- Closes one end of a tubular spring can in a robot's balancer; two nested springs stand on it.
- Can: 108 mm outside, 100 mm bore, with a 102 x 2 mm thread 20 mm deep at its end.
- Outer spring: 98 mm outside, 10.5 mm wire. Inner spring: 74 mm outside, standing on the flange of a plastic sleeve. The flange is 74.1 mm across and 3 mm thick, and is pressed into the lid.
- A 30 mm rod slides through the middle in a bronze bush, 34 mm outside and 16 mm long.
- Together the springs push with up to 5.4 kN, up to sixteen million times.
- It is screwed in by hand tool, and nothing may stand out far behind the can.
- 300 a year.

Everything here is round, so the lid is turned from C45 and threaded, with only two holes drilled.

The spring force goes into the can through 12 mm of thread. Spread over that length, 5.4 kN shears it at under 3 MPa, so repeated loading is no concern. A collar 108 mm across and 3 mm thick stops on the can's end and finishes flush with its outside. A groove 98 mm across behind the collar lets the thread run out.

The inner face has a recess of 74 by 3 mm. The sleeve's flange, 0.1 mm larger, is pressed into it and so centred, and both springs then stand at one level. The outer spring rests on the face round it.

The 34 mm bore runs the full 16 mm under the recess, so the pressed-in bush is held over its whole length. Two 6 mm holes on an 88 mm circle take a pin spanner.

CAD program (build123d, mm):

```python
"""Rear lid."""

import math
from collections import namedtuple
from build123d import *

STOCK = 3  # on the machined faces of castings
LEAD = 0.5
SINK = {6: 11, 8: 15, 10: 18, 12: 20, 16: 26, 20: 33}
WASHER = {8: (15, 1.6), 10: (20, 2), 12: (24, 2.5)}  # hard washers, captive on the screws that carry an axis through aluminium: outside, thickness
CAN_D = 108
CAN_THREAD = 102
CAN_LID = 16
SPRINGS = {"outer": (10.5, 98, 19), "inner": (8, 74, 25.5)}  # wire, outside, active coils; of opposite hands, ground and shot-peened
X, Y, Z = Vector(1, 0, 0), Vector(0, 1, 0), Vector(0, 0, 1)
CUT = Mode.SUBTRACT
SIDE_VIEW = Plane.XZ  # draws in x and z; its offsets run toward -y


def polar(r, degrees):
    return r * math.cos(math.radians(degrees)), r * math.sin(math.radians(degrees))


def facing(way, x=0, y=0, z=0):
    """The plane through a point that looks along way."""
    return Plane((x, y, z), x_dir=Y if abs(way.X) > 0.5 else X, z_dir=way)


def spots(plane, points):
    return [Plane(plane.from_local_coords((u, v, 0)), plane.x_dir, plane.z_dir) for u, v in points]


def ring(plane, pcd, count, start=0):
    """Places on a bolt circle: so many evenly, or at the angles listed."""
    angles = [start + 360 * k / count for k in range(count)] if isinstance(count, int) else count
    return spots(plane, [polar(pcd / 2, a) for a in angles])


def oblong(u0, u1, v0, v1, r=0):
    return [(u0, v0, r), (u1, v0, r), (u1, v1, r), (u0, v1, r)]


def outline(points):
    """A closed wire through corners (u, v) or (u, v, radius)."""
    ends, edges = [], []
    for k, p in enumerate(points):
        here, r = Vector(p[0], p[1]), p[2] if len(p) > 2 else 0
        a, b = ((Vector(q[0], q[1]) - here).normalized() for q in (points[k - 1], points[(k + 1) % len(points)]))
        half = math.acos(max(-1, min(1, a.dot(b)))) / 2
        ends.append((here + a * (r / math.tan(half)), here + (a + b).normalized() * (r / math.sin(half) - r), here + b * (r / math.tan(half))) if r else (here,))
    for this, after in zip(ends, ends[1:] + ends[:1]):
        edges += [Edge.make_three_point_arc(*this)] if len(this) == 3 else []
        edges.append(Edge.make_line(this[-1], after[0]))
    return Wire(edges)


def broken(profile):
    """The corners (r, z) of a turned profile whose points are (diameter, z) or (diameter, z, chamfer)."""
    points, out = [Vector(p[0] / 2, p[1]) for p in profile], []
    for k, p in enumerate(profile):
        near = (points[k - 1], points[(k + 1) % len(points)])
        out += [points[k] + (q - points[k]).normalized() * p[2] for q in near] if len(p) > 2 and p[2] else [points[k]]
    return [(p.X, p.Y) for p in out]


def spun(profile):
    return Solid.revolve(SIDE_VIEW * Face(outline(broken(profile))), 360, Axis.Z)


def turn(profile, plane=Plane.XY, mode=Mode.ADD):
    revolve(plane * (SIDE_VIEW * Face(outline(broken(profile)))), Axis(plane.origin, plane.z_dir), mode=mode)


Seat = namedtuple("Seat", "at d high hole lead fit", defaults=(0, 0, False))  # a round face or recess, with the hole in its floor
Spigot = namedtuple("Spigot", "at d high outer lead", defaults=(LEAD,))  # a round boss, and the face round it
Flat = namedtuple("Flat", "at w h high r", defaults=(STOCK + 1, 10))
Track = namedtuple("Track", "at r half high w", defaults=(20,))  # a curved slot about the plane's x: mean radius, half its angle
Holes = namedtuple("Holes", "at d depth size thread sink ream pitch washer", defaults=(0, 0, 0, False, 0, False))


def sink_d(holes):
    return WASHER[holes.size][0] + 1 if holes.washer else SINK[holes.size]


def cutters(cut):
    """The solids that a machined feature takes away."""
    if isinstance(cut, Flat):
        return [cut.at * Solid.extrude(Face(outline(oblong(-cut.w / 2, cut.w / 2, -cut.h / 2, cut.h / 2, cut.r))), Z * cut.high)]
    if isinstance(cut, Track):
        with BuildPart(mode=Mode.PRIVATE) as slot:
            with BuildSketch():
                SlotArc(Edge.make_circle(cut.r, start_angle=-cut.half, end_angle=cut.half), cut.w)
            extrude(amount=cut.high, dir=Z)
        return [cut.at * slot.solid()]
    if isinstance(cut, Spigot):
        nose = [(cut.d - 2 * cut.lead - 2, cut.high + 1), (cut.d, cut.high - cut.lead)] if cut.lead else [(cut.d, cut.high + 1)]
        return [cut.at * spun([(cut.d, 0), (cut.outer, 0), (cut.outer, cut.high + 1), *nose])]
    if isinstance(cut, Seat):
        mouth = [(cut.d, cut.high - cut.lead), (cut.d + 2 * cut.lead, cut.high)] if cut.lead else [(cut.d, cut.high)]
        return [cut.at * spun([(0, 0), (cut.d, 0), *mouth, (0, cut.high)])]
    wide, deep = (cut.size, cut.thread) if cut.thread else (sink_d(cut), cut.sink) if cut.sink else (cut.d, 0)
    step = [(cut.d, -deep), (wide, -deep)] if deep else []
    drill = spun([(0, -cut.depth - 0.3 * cut.d), (cut.d, -cut.depth), *step, (wide, 1), (0, 1)])
    return [at * drill for at in cut.at]


def machine(cuts):
    for cut in cuts.values():
        add(cutters(cut), mode=CUT)


LID_RIM = [(CAN_D, -3, LEAD), (CAN_D, 0), (98, 0), (98, 4), (CAN_THREAD, 4), (CAN_THREAD, CAN_LID, 1.5)]
GUIDE_FLANGE = (SPRINGS["inner"][1], 3)
REAR_LID = [(34, -3, LEAD), *LID_RIM, (GUIDE_FLANGE[0], CAN_LID, LEAD), (GUIDE_FLANGE[0], CAN_LID - GUIDE_FLANGE[1]), (34, CAN_LID - GUIDE_FLANGE[1])]
REAR_LID_CUTS = {"spanner": Holes(ring(facing(-Z, z=-3), 88, 2), 6, 7)}
profile = REAR_LID
cuts = REAR_LID_CUTS

with BuildPart() as piece:
    turn(profile)
    machine(cuts or {})

result = piece.part
```
